- Cross wall in a machine's base, between the drive bay (left) and the pump bay. It holds the right ends of two guide shafts.
- Datum: middle of the lower edge; y to the rear, z up.
- Floor below, M4 screws at y = ±67. Deck at z = 126, M3 screws at y = -19 and 66. Between their flanges there is 151.4 mm; inner bends have 2 mm radius.
- On the left: 12 mm shafts at y = ±45, z = 73; idler block, two M4 at y = ±6, z = 76; sensor, M3 at y = -19, z = 67 and 86, its lead between; 10 mm pipes clipped at y = ±68.5, z = 48.
- Six cables cross below z = 45.
- Two 4 mm hoses cross at y = 21.5 and -2, z = 118, and lift off with the deck.
- A finger from the left must reach a hose barb at y = 71, z = 119 to 126, close behind the wall.
- Loads: 23 N of weight, 45 N end-stop push. 100 a year.

Floor and deck screw into this wall's edges, and the shafts sit in its face; that sets its thickness. In 8 mm plate an M4 thread keeps 2 mm of metal on each side, and a shaft seat 5 mm deep keeps a 3 mm floor. 6061 takes threads well and is ample for 45 N.

The outline is laser-cut, then the shaft seats are bored and the edges tapped. At 150.4 mm wide it has 0.5 mm on each side, and its corners are cut back 2 mm to clear the bends.

A 120 x 44 mm window low down passes the cables and leaves 15 mm lands for the pipe clips. The hoses lie in 10 mm slots open at the top, so they rise with the deck. At the rear edge a notch 24 mm high and 21 mm deep lets a finger up to the barb, and the edge above is trimmed to y = 69.5, beside the hose. Black anodising finishes it.

The model, in FreeCAD:

```python
"""Bulkhead. Carries the X shafts, idler and home switch, and walls off the pump's bay."""

import math
import FreeCAD as App
import Part
from FreeCAD import Vector

PITCH = {2: 0.4, 2.5: 0.45, 3: 0.5, 4: 0.7, 5: 0.8, 6: 1}
CLEARANCE = {2: 2.4, 2.5: 2.9, 3: 3.4, 4: 4.5, 5: 5.5}
EDGE_THREAD = {2: 6, 2.5: 7, 3: 8, 4: 10}  # usual depth of a blind thread
BASE_W, DECK_Z = 160, 135
FEET_H = 5
SHEET, BEND_R = 2, 2
FLOOR_Z = FEET_H + SHEET
NOTCH_Z = 106
PLATE_T = 8
PLATE_W, PLATE_H = BASE_W - 2 * SHEET, DECK_Z - SHEET - FLOOR_Z
FLOOR_SCREW_Y = 67
DECK_W = PLATE_W - 0.6
DECK_SCREW_Y, PLATFORM_SCREW_Y = 19, 66
BULKHEAD_W, BULKHEAD_WINDOW, FINGER_NOTCH, HOSE_RELIEF_Y = DECK_W - 2 * SHEET - 1, (0, 40, 120, 44), (76, 107, 44, 24), 69.5
PULLEY_HUB = 7
PULLEY_FACE = 7
PULLEY_RIM = 1
PULLEY_MIDDLE = PULLEY_HUB + PULLEY_RIM + PULLEY_FACE / 2
SHAFT_D, SHAFT_Y, SHAFT_Z, SHAFT_SEAT = 12, 45, 80, 5
X_MOTOR_Z = 77
X_PULLEY_Z = X_MOTOR_Z + 7  # underside of the motor's belt pulley, which sets the idler's height
X_BELT_Z = X_PULLEY_Z + PULLEY_MIDDLE
IDLER_BLOCK_H = 14
IDLER_SCREW_Y = 6
IDLER_SLEEVE = 11
IDLER_Z = X_BELT_Z - IDLER_SLEEVE / 2
BELT_BLOCK_H = 23
FLAG_T = 1
X_SENSOR_Y = -19
SENSOR_PITCH = 19
SENSOR_LEAD_HOLE = 7
CARRIAGE_PLATE_Z = NOTCH_Z + 1
BELT_BLOCK_Z = CARRIAGE_PLATE_Z - BELT_BLOCK_H
RINSE_AT = (34.5, 21.5)
ELBOW_RISE = 10
HOSE_NOTCH = 10
DRAIN_HOSE_Y = -2
HOSE_Z = DECK_Z - ELBOW_RISE
UP = Vector(0, 0, 1)
DOWN = Vector(0, 0, -1)
LEFT = Vector(-1, 0, 0)
SIDES = (-1, 1)
X_SENSOR_Z = BELT_BLOCK_Z - FLAG_T / 2


def slab(x0, x1, y0, y1, z0, z1):
    return Part.makeBox(x1 - x0, y1 - y0, z1 - z0, Vector(x0, y0, z0))


def edges_along_x(block):
    """The edges along x of a block that is centred on x = 0."""
    return [e for e in block.Edges if abs(e.CenterOfMass.x) < 1e-6]


def holes(points, way, d, depth):
    """Flat-bottomed or through holes in the face that looks along the way."""
    return [Part.makeCylinder(d / 2, depth, Vector(*p), -way) for p in points]


def cones(points, way, d, depth, angle):
    height = d / 2 / math.tan(math.radians(angle / 2))
    return [Part.makeCone(d / 2, 0, height, Vector(*p) - way * depth, -way) for p in points]


def tapped(points, way, d):
    """Blind threads, with the tap drill two pitches deeper."""
    depth = EDGE_THREAD[d]
    drill, drill_depth = d - PITCH[d], depth + 2 * PITCH[d]
    return (holes(points, way, d, depth)
            + holes(points, way, drill, drill_depth)
            + cones(points, way, drill, drill_depth, 118))


def seats(points, way, d, depth, lead=0.4):
    """Fitting bores with a lead-in."""
    return holes(points, way, d, depth) + [
        Part.makeCone(d / 2 + lead, d / 2, lead, Vector(*p), -way) for p in points]


def window(y, z, wide, high, r):
    z -= FLOOR_Z
    opening = slab(-PLATE_T, PLATE_T, y - wide / 2, y + wide / 2, z - high / 2, z + high / 2)
    return opening.makeFillet(r, edges_along_x(opening))


def hose_slot(y):
    r, z, top = HOSE_NOTCH / 2, HOSE_Z - FLOOR_Z, PLATE_H + HOSE_NOTCH
    left, right = Vector(-PLATE_T, y - r, z), Vector(-PLATE_T, y + r, z)
    sides = Part.makePolygon([right, Vector(-PLATE_T, y + r, top), Vector(-PLATE_T, y - r, top), left])
    bottom = Part.Arc(left, Vector(-PLATE_T, y, z - r), right).toShape()
    return Part.Face(Part.Wire(sides.Edges + [bottom])).extrude(Vector(2 * PLATE_T, 0, 0))


# Origin: middle of the lower edge
face = -PLATE_T / 2
plate = slab(face, -face, -BULKHEAD_W / 2, BULKHEAD_W / 2, 0, PLATE_H)
plate = plate.makeChamfer(BEND_R, edges_along_x(plate))

cuts = tapped([(0, s * FLOOR_SCREW_Y, 0) for s in SIDES], DOWN, 4)
cuts += tapped([(0, y, PLATE_H) for y in (-DECK_SCREW_Y, PLATFORM_SCREW_Y)], UP, 3)
cuts.append(window(*BULKHEAD_WINDOW, 10))
cuts.append(window(*FINGER_NOTCH, 5))  # to reach the pump's outlet barb
cuts.append(slab(face, -face, HOSE_RELIEF_Y, BULKHEAD_W / 2, FINGER_NOTCH[1] - FLOOR_Z, PLATE_H))
cuts += [hose_slot(y) for y in (RINSE_AT[1], DRAIN_HOSE_Y)]  # open at the top, so that the deck lifts off with its hoses
cuts += seats([(face, s * SHAFT_Y, SHAFT_Z - FLOOR_Z) for s in SIDES], LEFT, SHAFT_D, SHAFT_SEAT)
cuts += holes([(face, s * IDLER_SCREW_Y, IDLER_Z - IDLER_BLOCK_H / 2 - FLOOR_Z) for s in SIDES], LEFT, CLEARANCE[4], PLATE_T)
cuts += holes([(face, X_SENSOR_Y, X_SENSOR_Z + s * SENSOR_PITCH / 2 - FLOOR_Z) for s in SIDES], LEFT, 3, PLATE_T)
cuts += holes([(face, X_SENSOR_Y, X_SENSOR_Z - FLOOR_Z)], LEFT, SENSOR_LEAD_HOLE, PLATE_T)

for tool in cuts:
    plate = plate.cut(tool)

result = plate.removeSplitter()
Part.show(result)
```
